Job: one half of a fixed, two-fingered claw with which a table-top fighting robot pushes, hooks and lifts. Nothing in the claw moves.

- The palm seats on a flat wrist face. Datum is the middle of that face. This half's two M2 screws lie 4.5 mm to its side of the middle, and 5.5 mm either way across the claw.
- The pair should let a 15 mm limb in between the tips, and have about 30 mm of room behind them so that the limb stays hooked.
- Reach from the wrist face: 75 to 90 mm.
- Width across the claw: at most 32 mm.
- Loads: 50 g lifted; up to 4.3 N at one tip, spreading the claw, when the arm's servo stalls.
- It must survive knocks on a table, indoors.
- Two claws a robot and one robot a year make four halves.

A one-piece fork would be the natural shape, but its tips close over the palm and no brake punch fits inside. So the claw is split down the middle of the palm, and each half is an open strip with two bends.

The finger leaves the palm spread 4° outward, runs 43 mm, then bends 17° inward for the last 33 mm. Between the pair that gives 31 mm of room at the knuckles and 16 mm between the tips. The reach is 80 mm.

I use 2 mm 5052-H32, laser cut, 28 mm wide. A 4.3 N push on one tip bends the root at 4.3 x 80 = 344 N mm, about 18 MPa, so knocks count for more than the working load. There is room for a rosette of holes in each straight length: the weakest row leaves about 11.5 mm of metal and sees about 30 MPa.

The model, in CadQuery:

```python
"""Claw finger. Two make a fixed fork: their feet meet in the palm, and they spread and then close toward their tips."""

import cadquery as cq

THICK = 2
M2_CLEAR = 2.4
CLAW_WIDTH, CLAW_PALM, CLAW_FINGER, CLAW_TIP, CLAW_SPREAD, CLAW_CLOSE = 28, 21, 43, 33, 4, 17
CLAW_SCREWS = [(v, w) for v in (-4.5, 4.5) for w in (-5.5, 5.5)]


def fold(edge, width, angle, t):
    """A bend at the edge of a sheet, where the plane `edge` has x along the bend and y away from the sheet.
    Gives the bend and the flange's plane: x along the bend, y away from it."""
    bend = (
        cq.Workplane(cq.Plane(edge.origin, edge.xDir, edge.yDir))
        .moveTo(0, -t / 2)
        .rect(width, t)
        .revolve(angle, (0, -2 * t), (1, -2 * t))
    )
    turned = cq.Workplane(edge).transformed(rotate=(angle, 0, 0), offset=(0, 0, 2 * t))
    return bend, turned.transformed(offset=(0, 0, -2 * t)).plane


def flange(plane, width, length):
    """A plain flange on the plane that fold gives."""
    return cq.Workplane(plane).moveTo(0, length / 2).rect(width, length).extrude(THICK)


def rosette(plane, y):
    return (
        cq.Workplane(plane)
        .center(0, y)
        .circle(8.5 / 2)
        .polarArray(9, 90, 360, 6)
        .circle(3)
        .extrude(THICK)
    )


seam = 0.25  # no punch fits a one-piece fork, so the palm is split
palm = (
    cq.Workplane("XY", origin=(seam, 0, 0))
    .box(CLAW_PALM / 2 - seam, CLAW_WIDTH, THICK, centered=(False, True, False))
    .cut(cq.Workplane("XY").circle(5 / 2).extrude(THICK))
    .cut(
        cq.Workplane("XY")
        .pushPoints([(v, w) for v, w in CLAW_SCREWS if v > 0])
        .circle(M2_CLEAR / 2)
        .extrude(THICK)
    )
)

palm_edge = cq.Plane(origin=(CLAW_PALM / 2, 0, 0), xDir=(0, -1, 0), normal=(0, 0, 1))
spread, root = fold(palm_edge, CLAW_WIDTH, 90 - CLAW_SPREAD, THICK)
finger = flange(root, CLAW_WIDTH, CLAW_FINGER).cut(rosette(root, CLAW_FINGER - 18))

finger_edge = cq.Plane(root.toWorldCoords((0, CLAW_FINGER, 0)), root.xDir, root.zDir)
close, end = fold(finger_edge, CLAW_WIDTH, CLAW_CLOSE, THICK)
tip = (
    flange(end, CLAW_WIDTH, CLAW_TIP)
    .edges(cq.selectors.ParallelDirSelector(end.zDir))
    .edges(">Z")
    .fillet(2)
    .cut(rosette(end, CLAW_TIP / 2 + 1.5))
)

result = palm.union(spread).union(finger).union(close).union(tip)
```
